- Carries cutter, motor rotor and fan of a router spindle at 24,000 rpm.
- Datum: the shoulder behind the front bearings; plus is toward the cutter.
- Front: two bearings, bore 25, with spacer from 0 to 28; then a clamping nut M25 × 1.5, 9.5 long.
- Nose: ER20 to DIN 6499, thread M25 × 1.5, end at +67; needs a hold for a spanner.
- A retainer with a Ø31.6 bore surrounds the shaft just behind the datum.
- Rotor core: bore 18, from −122 to −32, shrunk on; an end ring, bore 23 and 8 long, adjoins each end.
- Rear: two bearings, bore 15, from −166 to −148; locknut M15 × 1, left-hand.
- Fan hub: face at −174, pilot bore Ø10 × 5, thread M8, left-hand.
- Loads: 300 N sideways at +82, 300 N axially, 1.2 N·m; 80 N·m on the collet nut.
- Taper run-out at most 0.01.
- 5,000 a year.

Collets wear the taper and bearings need exact seats, so the shaft is turned in 20MnCr5, case-hardened and ground, with taper and journals finished together.

Seat diameters fall both ways from a Ø31 collar. The front bearings slide on over the nose; rotor and rear bearings come from the tail.

- The front journal is 24.997 to 25.003. The rotor seat is Ø18.04, so the core grips by 0.04.
- Undercuts at the shoulders let the wheel run out. Each bearing pair stands 1 mm past its journal over a thread relief, so the nut always reaches the ring.
- Two flats, 21 across and 10 long, take the spanner behind the nose thread.

The side load puts 119 N on the rear bearings. Bending peaks at the Ø17.5 undercut under the rotor's front end: 119 × 125 / 530 = 28 MPa. At 80 N·m the flats, taken as a Ø21 tube, see about 60 MPa.

The model, in FreeCAD:

```python
"""Shaft, nose up, with its tail's end at z = 0; the datum shoulder is at z = 188."""

from math import radians, tan

import FreeCAD as App
import Part
from FreeCAD import Vector

BODY_L = 167
FRONT_BEARING, REAR_BEARING = (25, 47, 12), (15, 32, 9)
SPACER_L = 4
BOSS_TOP = 30
LIP_T = 4
SLINGER_L = 9.5
HUB_BORE = (10, 5)
COWL_L = 29
STACK_L = 90
ROTOR_BORE = 18
NOSE_M = 25
NOSE_THREAD_L = 15.5
NECK_D = 23
FLATS = 21
FLATS_L = 10
FLATS_BACK = 17
ER_MOUTH, ER_ANGLE, ER_BORE, ER_DEPTH = 20, 8, 14, 42
COLLAR_D, COLLAR_L, ROTOR_STOP_D, REAR_NECK_D = 31, 12, 22, 17.6
FRONT_JOURNAL, ROTOR_SEAT, REAR_JOURNAL = FRONT_BEARING[0] + 0.003, ROTOR_BORE + 0.04, REAR_BEARING[0] + 0.005  # js4, u6, k5
REAR_M = 15
REAR_RELIEF_D = 13.4
RELIEF_L = 2.5
UNDERCUT = (2, 0.25)
OVERHANG = 1  # each bearing pair stands proud of its journal
TAIL_L = 14
TAIL_M = 8
TAIL_THREAD_L = 8
TAIL_RELIEF = (6.2, 2)
TAIL_D, CENTRE_D = HUB_BORE[0] - 0.01, 3.5
Z_FRONT = COWL_L + BODY_L
Z_LIP = Z_FRONT + BOSS_TOP - LIP_T
Z_COLLAR = Z_LIP - 2 * FRONT_BEARING[2] - SPACER_L
Z_NOSE = 261
Z_STACK, Z_REAR, Z_TAIL = 72, 28, 6
Z_FAN = Z_TAIL + TAIL_L
Z_SHOULDER = Z_REAR + 2 * REAR_BEARING[2]


def section(points):
    """The half section of a round piece, from (radius, height) points."""
    corners = [Vector(r, 0, z) for r, z in points]
    return Part.Face(Part.makePolygon(corners + corners[:1]))


def ring(inside, outside, length):
    return Part.makeCylinder(outside / 2, length).cut(Part.makeCylinder(inside / 2, length))


SHAFT_L = Z_NOSE - Z_TAIL
S_FAN, S_REAR, S_SHOULDER, S_ROTOR, S_STOP, S_COLLAR, S_LIP, S_NECK, S_THREAD = (z - Z_TAIL for z in (
    Z_FAN, Z_REAR, Z_SHOULDER, Z_STACK, Z_STACK + STACK_L, Z_COLLAR, Z_LIP, Z_LIP + SLINGER_L, Z_NOSE - NOSE_THREAD_L))
S_PILOT = TAIL_THREAD_L + TAIL_RELIEF[1]
TAPER_L = (ER_MOUTH - ER_BORE) / 2 / tan(radians(ER_ANGLE))


def shaft_outline(stock=0):
    """From tail to nose, without its grooves; stock lies on the four ground seats and on the shoulders of fan and bearings."""
    pilot, rear, rotor, front = (d / 2 + stock for d in (TAIL_D, REAR_JOURNAL, ROTOR_SEAT, FRONT_JOURNAL))
    fan, shoulder, collar = S_FAN - stock, S_SHOULDER - stock, S_COLLAR + stock
    tail, nose, neck = TAIL_M / 2, NOSE_M / 2, NECK_D / 2
    return [(tail - 0.8, 0), (tail, 0.8), (tail, S_PILOT), (TAIL_D / 2 - 0.4, S_PILOT), (pilot, S_PILOT + 0.4 + stock), (pilot, fan),
            (REAR_M / 2 - 0.7, fan), (REAR_M / 2, S_FAN + 0.7), (REAR_M / 2, S_REAR - 2),
            (rear, S_REAR - 1), (rear, shoulder), (REAR_NECK_D / 2, shoulder), (REAR_NECK_D / 2, S_ROTOR - 2), (rotor, S_ROTOR), (rotor, S_STOP),
            (ROTOR_STOP_D / 2, S_STOP), (ROTOR_STOP_D / 2, S_COLLAR - COLLAR_L - 4), (COLLAR_D / 2, S_COLLAR - COLLAR_L), (COLLAR_D / 2, collar),
            (front, collar), (front, S_LIP + 1), (nose, S_LIP + 2), (nose, S_NECK - 1), (neck, S_NECK), (neck, S_THREAD - 1), (nose, S_THREAD),
            (nose, SHAFT_L - 1), (nose - 1, SHAFT_L)]


SHAFT_GROOVES = [(TAIL_RELIEF[0], TAIL_THREAD_L, TAIL_RELIEF[1]), (REAR_RELIEF_D, S_REAR - RELIEF_L, RELIEF_L + OVERHANG),
                 (REAR_JOURNAL - 2 * UNDERCUT[1], S_SHOULDER - UNDERCUT[0], UNDERCUT[0]), (ROTOR_SEAT - 2 * UNDERCUT[1], S_STOP - UNDERCUT[0], UNDERCUT[0]),
                 (FRONT_JOURNAL - 2 * UNDERCUT[1], S_COLLAR, UNDERCUT[0]), (NECK_D, S_LIP - OVERHANG, RELIEF_L + OVERHANG)]

socket = [(ER_MOUTH / 2, SHAFT_L), (ER_BORE / 2, SHAFT_L - TAPER_L), (ER_BORE / 2, SHAFT_L - ER_DEPTH), (0, SHAFT_L - ER_DEPTH - ER_BORE / 2 / tan(radians(70)))]
shaft = section([(0, 0), *shaft_outline(), *socket]).revolve(Vector(0, 0, 0), Vector(0, 0, 1), 360)
for root, z, width in SHAFT_GROOVES:
    shaft = shaft.cut(ring(root, 2 * COLLAR_D, width).translated(Vector(0, 0, z)))
for y in (-FLATS / 2 - 4, FLATS / 2):
    shaft = shaft.cut(Part.makeBox(NECK_D, 4, FLATS_L, Vector(-NECK_D / 2, y, SHAFT_L - FLATS_BACK - FLATS_L)))
shaft = shaft.cut(Part.makeCone(CENTRE_D / 2, 0, CENTRE_D / 2 / tan(radians(30))))

result = shaft.removeSplitter()
Part.show(result)
```
